A peristaltic pump needs 40,000 of these a year, four in each. The part rolls along a soft tube and presses it flat against a track.

It turns on a 3 mm steel dowel whose axis runs 12.8 mm from the rotor's axis. The track's radius is 18.1 mm, and the gap between part and track must be 1.3 mm. Two rotor plates stand 12.4 mm apart. Measured from the rear plate, the flattened tube covers 3.4 to 11.6 mm. The hub's surface is at 7.5 mm radius.

The rotor runs at up to 400 rpm, for an hour at a time. The squeeze is up to 80 N, for about 96 degrees of each turn. The part can be greased at assembly, and the rotor can be opened for service.

The gap fixes the diameter: 2 x (18.1 - 1.3 - 12.8) = 8 mm. A length of 12 mm leaves 0.4 mm of play between the plates, and the cylinder still covers the flattened tube with the play at either end.

Sliding in the bore decides the material. The roller turns 4.2 times per rotor turn, which at 400 rpm is 0.26 m/s on a 3 mm pin. With 80 N on 3 x 10 mm, the product is 0.7 MPa m/s under squeeze and about 0.19 averaged over a turn. Greased acetal with PTFE should stand that average without a separate bush, which the hour-long run has to prove.

I turn it from rod, because a moulded roller would have a parting line or draft on the face that presses the tube. Bore and outside are cut in one chucking, so the gap stays even. The bore is 3.05 mm, with a groove 2 mm wide and 3.8 mm across that stores grease. The 0.3 mm chamfers keep sharp edges off the tube.

The part in CadQuery (millimetres):

```python
"""Roller."""

import cadquery as cq

PIN_D, RUN = 3, 0.05  # the dowel, and its play in the bore
ROLLER_D = 8
ROLLER_L = 12
ROLLER_BORE = PIN_D + RUN
GREASE_D, GREASE_W = 3.8, 2
BREAK = 0.3

# stores grease
grease = (
    cq.Workplane("XY", origin=(0, 0, (ROLLER_L - GREASE_W) / 2))
    .circle(GREASE_D / 2)
    .extrude(GREASE_W)
)

result = (
    cq.Workplane("XY")
    .circle(ROLLER_D / 2)
    .extrude(ROLLER_L)
    .faces("<Z or >Z")
    .edges()
    .chamfer(BREAK)
    .faces(">Z")
    .workplane()
    .hole(ROLLER_BORE)
    .cut(grease)
)
```
